The cable elbow on a servo motor swivels through 330°, and the eight wires beneath it end in soldered, crimped and plugged joints that must not feel the twist. This part sits in the 15 mm bore of the connector's fixed base and holds the wires there. From the bore's centre, with x across and y to the motor's rear, three phase wires of 1.8 mm pass at x = -3.5, 0 and 3.5 mm, y = 0, and an earth wire of the same size at (4, 4). Four signal wires of 0.8 mm pass at y = 5.6 mm, x = -2.7, -1.2, 0.3 and 1.8 mm. The connector's contacts are crimped on after the wires are threaded. The inside of the motor is hot; make 20,000 a year.

Grip on both the wires and the bore calls for a soft plug, and silicone stands the heat. It is moulded as one 4 mm thick disc with eight holes.

The outside tapers from 15.4 to 15.2 mm, so it is 0.2 to 0.4 mm tight in the bore and its small end enters first. The holes are 1.7 and 0.7 mm, each 0.1 mm under its wire, which makes the rubber grip the insulation. They need no slits, since the wires are threaded before the contacts go on.

The thinnest walls, 0.8 mm, lie between the signal wires. About 1 mm remains between the outermost holes and the edge. The twist of the elbow is then taken up by the free wire above the bung, and the lengths below it stay still.

The model, in CadQuery:

```python
"""Wire bung. Grips the wires in the connector's base, so that the elbow's twist stays off their joints."""

from math import cos, radians, sin
import cadquery as cq

def polar(radius, angle):
    return radius * cos(radians(angle)), radius * sin(radians(angle))


WIRE_HOLE = 15
STAR_PHASES = [polar(22.4, angle) for angle in (81, 90, 99)]
PHASE_LEAD, SIGNAL_LEAD, BUNG = 1.8, 0.8, 4
PHASE_WAYS, EARTH_WAY, LINK_WAYS = [(x, 0) for x, _ in STAR_PHASES[::-1]], (4, 4), [(x, 5.6) for x in (-2.7, -1.2, 0.3, 1.8)]  # through the bung

part = (
    cq.Workplane("XZ")
    .polyline([(0, 0), (WIRE_HOLE / 2 + 0.2, 0), (WIRE_HOLE / 2 + 0.1, BUNG), (0, BUNG)])
    .close()
    .revolve(360, (0, 0, 0), (0, 1, 0))
)
for places, lead in (([*PHASE_WAYS, EARTH_WAY], PHASE_LEAD), (LINK_WAYS, SIGNAL_LEAD)):
    part = part.faces(">Z").workplane(origin=(0, 0, 0)).pushPoints(places).hole(lead - 0.1)

result = part
```
